Six of the hydraulic cylinders in our underwater arms each pivot on a pin between two link plates, and the eye must stay in the middle. I need the piece that fills the space on one side of the eye; the same piece goes on the other side.

The pin is 19.97 mm across. The plates' inner faces are 95.5 mm apart, and the eye between them is 24 mm wide. Plates and eye are aluminium; the plates are anodised, and their coating must not be scraped off. The eye rocks a few degrees as the arm moves, and only small side forces arise.

It all runs wet, in sea water down to 1,000 m, with no grease. With twelve in a vehicle, that makes 96 a year.

The piece rubs on aluminium faces without grease, so it is acetal: it slides dry, takes up little water and is softer than the coating.

A plain sleeve does everything. Each side has (95.5 − 24) / 2 = 35.75 mm. I make the sleeve 35.55 mm long, which leaves 0.2 mm a side, so the eye swings freely but cannot wander.

The bore is 20.2 mm, loose on the pin even if the plastic swells slightly. The outside is 28 mm, giving a wall of 3.9 mm and a broad ring to bear on the eye.

It is turned from bar and parted off, with 0.5 mm chamfers at the ends. Both ends are alike, so it cannot go in the wrong way round.

The part in build123d (millimetres):

```python
"""Wide spacer."""

import functools
import math
from build123d import *

BLACK = "#151516 plastic"
LEAD_IN = 0.5
LINK = 10
NARROW = 72
PIN = 20
BUSH_FLANGE = 1.5
WIDE = NARROW + 2 * (LINK + BUSH_FLANGE) + 0.5
EYE = 24


def closed(bends, plane):
    """The face inside a run of corners (one point) and arcs (three points), facing as the plane does."""
    edges = []
    for bend, following in zip(bends, bends[1:] + bends[:1]):
        if len(bend) == 3:
            edges.append(Edge.make_three_point_arc(*bend))
        if (following[0] - bend[-1]).length > 1e-6:
            edges.append(Edge.make_line(bend[-1], following[0]))
    face = Face(Wire(edges))
    return plane * (face if face.normal_at().Z > 0 else -face)


def figure(corners, plane=Plane.XY):
    """A sketch through corners (x, y) or (x, y, radius)."""
    points, bends = [Vector(c[0], c[1]) for c in corners], []
    for k, (point, corner) in enumerate(zip(points, corners)):
        if len(corner) < 3:
            bends.append([point])
            continue
        a, b = (points[k - 1] - point).normalized(), (points[(k + 1) % len(points)] - point).normalized()
        half, radius = math.radians(a.get_angle(b)) / 2, corner[2]
        run = radius / math.tan(half)
        bends.append([point + a * run, point + (a + b).normalized() * (radius / math.sin(half) - radius), point + b * run])
    return closed(bends, plane)


def lathe(outside, inside=(), lead=LEAD_IN):
    """Half the section of a round piece. Entries rise in z: (diameter, z) or (diameter, from, to). Steps that face an end get a lead-in."""

    def side(entries, way):
        points = [(entry[0] / 2, z) for entry in entries for z in entry[1:]]
        points = [p for k, p in enumerate(points) if not k or p != points[k - 1]]
        ends = [(points[0][0] - way * 99, points[0][1]), *points, (points[-1][0] - way * 99, points[-1][1])]
        out = []
        for k, (r, z) in enumerate(points):
            (r0, z0), (r1, z1) = ends[k], ends[k + 2]
            low = z0 == z and r1 == r and way * (r - r0) > 2 * lead and z1 - z > 3 * lead and all(way * (r - p[0]) > lead for p in points[:k])
            high = z1 == z and r0 == r and way * (r - r1) > 2 * lead and z - z0 > 3 * lead and all(way * (r - p[0]) > lead for p in points[k + 1:])
            if lead and r and low:
                out += [(r - way * lead, z), (r, z + lead)]
            elif lead and r and high:
                out += [(r, z - lead), (r - way * lead, z)]
            else:
                out.append((r, z))
        return out

    skin = side(outside, 1)
    bore = side(inside, -1) if inside else [(0, skin[0][1]), (0, skin[-1][1])]
    corners = skin + bore[::-1]
    return figure([c for k, c in enumerate(corners) if c != corners[k - 1]], Plane.XZ)


def sleeve(outside, bore, length, lead=LEAD_IN):
    with BuildPart() as part:
        revolve(lathe([(outside, 0, length)], [(bore, 0, length)], lead), Axis.Z)
    return part.part


PIECES = {}


def listed(function, name, entry):
    maker = functools.cache(function)
    maker.piece = name or function.__name__.removeprefix("make_").replace("_", " ").capitalize()
    PIECES[maker.piece] = entry
    return maker


def made(material, finish, **more):
    return lambda function: listed(function, None, {"folder": function.__name__.removeprefix("make_"), "material": material, "finish": finish, **more})


@made("acetal (POM)", BLACK)
def make_wide_spacer():
    return sleeve(28, PIN + 0.2, (WIDE - EYE) / 2 - 0.2)


result = make_wide_spacer()
```
